- Job: drive a clamp's rod both ways in a 25 mm bore, at up to 10 bar: 491 N up, 378 N down.
- Rod: an 8 mm neck, threaded M8 × 1 over its lowest 11 mm. A spacer on the neck stops the piston's top 13 mm above the rod's end.
- Under the spacer: a ring magnet 24 × 14 × 3.3 and an O-ring 8 × 1.5 that seals the neck.
- On the outside: a compact seal 25 × 18 × 2.4 and a split guide ring 25 × 22 × 2.8. The guide ring takes 262 N sideways.
- Underneath: a rubber ring 20.6 × 12 × 2.5, which must stand 1.5 mm proud and hold itself.
- It is tightened from below, before the rubber ring goes in.
- 1,500 a year.

Only the seal and guide ring should touch the bore, so the piston is 24.6 mm across. It is turned from 6061-T6, which keeps the moving mass low and does not disturb the magnet.

The main disc is 11 mm high and holds two 3 mm grooves. The guide ring carries 262 / (25 × 2.8) = 3.7 MPa. A 13.8 mm hub, 3.5 mm high, centres the magnet. The O-ring's gland lies in the hub's top, where the plain neck passes, with a lead-in for the ring.

About 10 mm of thread engages the rod. The 378 N pull puts only 378 / 126 = 3 MPa of shear on it.

The rubber ring sits in a recess 1 mm deep that widens toward its floor. Two 2.5 mm holes for a pin spanner open into it, 13 mm apart. They lie midway between the thread and the seal groove, with 1.25 mm of metal on each side.

The part in CadQuery (millimetres):

```python
"""Piston 25. z = 0 is its underside, 1.5 mm below the rod's end."""

import cadquery as cq

EDGE = 0.3  # broken edge
CHAMFER = 0.5
GLAND_DEPTH = 1.2
GLAND_WIDTH = 2
PISTON_H, PISTON_HUB, PISTON_PLAY, PISTON_GROOVE, PISTON_RELIEF = 11, 3.5, 0.4, 3, 1
SPANNER_HOLE, SPANNER_DEPTH = 2.5, 3
PISTON_SEAL_Z = 2
PISTON_SEAL_DEPTH = 3.5
GUIDE_RING_Z = 6.5
GUIDE_RING_WALL = 1.5
STUB_PLAY = 0.1
MAGNET_GAP, MAGNET_WIDTH, MAGNET_PLAY = 0.5, 5, 0.2
BUMPER_SEAT = 1
BUMPER_BARB = 0.2
STUB, BUMPER = 8, 20
BORE = 25

magnet_bore = BORE - 2 * (MAGNET_GAP + MAGNET_WIDTH)
spanner = (STUB + BORE) / 2 - PISTON_SEAL_DEPTH  # between the piston's two spanner holes


def round_piece(*points):
    """A round piece, from (radius, height) corners."""
    return cq.Workplane("XZ").polyline(points).close().revolve(360, (0, 0, 0), (0, 1, 0))


# Its hub carries the magnet. Screwed onto the rod with thread locker, it clamps the spacer on the rod's shoulder
outside, hub, top = (BORE - PISTON_PLAY) / 2, (magnet_bore - MAGNET_PLAY) / 2, PISTON_H + PISTON_HUB
piston = round_piece(
    (0, 0), (outside - CHAMFER, 0), (outside, CHAMFER), (outside, PISTON_H - CHAMFER), (outside - CHAMFER, PISTON_H),
    (hub, PISTON_H), (hub, top - EDGE), (hub - EDGE, top), (0, top))

for depth, z in ((PISTON_SEAL_DEPTH, PISTON_SEAL_Z), (GUIDE_RING_WALL, GUIDE_RING_Z)):
    piston = piston.cut(
        cq.Workplane("XZ")
        .moveTo(BORE / 2 - depth, z)
        .rect(depth, PISTON_GROOVE, centered=False)
        .revolve(360, (0, 0, 0), (0, 1, 0))
    )

# Bumper recess, thread, and O-ring gland with a 30 degree lead-in
recess, stub, relief, gland = BUMPER / 2, STUB / 2, (STUB + STUB_PLAY) / 2, STUB / 2 + GLAND_DEPTH
floor = top - GLAND_WIDTH
piston = piston.cut(round_piece(
    (0, 0), (recess + EDGE, 0), (recess, EDGE), (recess + BUMPER_BARB, BUMPER_SEAT), (stub, BUMPER_SEAT),
    (stub, floor - PISTON_RELIEF), (relief, floor - PISTON_RELIEF), (relief, floor),
    (gland, floor), (gland, top - CHAMFER), (gland + EDGE, top), (0, top)))

# Holes for a pin spanner
piston = piston.cut(
    cq.Workplane("XY")
    .pushPoints([(-spanner / 2, 0), (spanner / 2, 0)])
    .circle(SPANNER_HOLE / 2)
    .extrude(BUMPER_SEAT + SPANNER_DEPTH)
)

result = piston
```
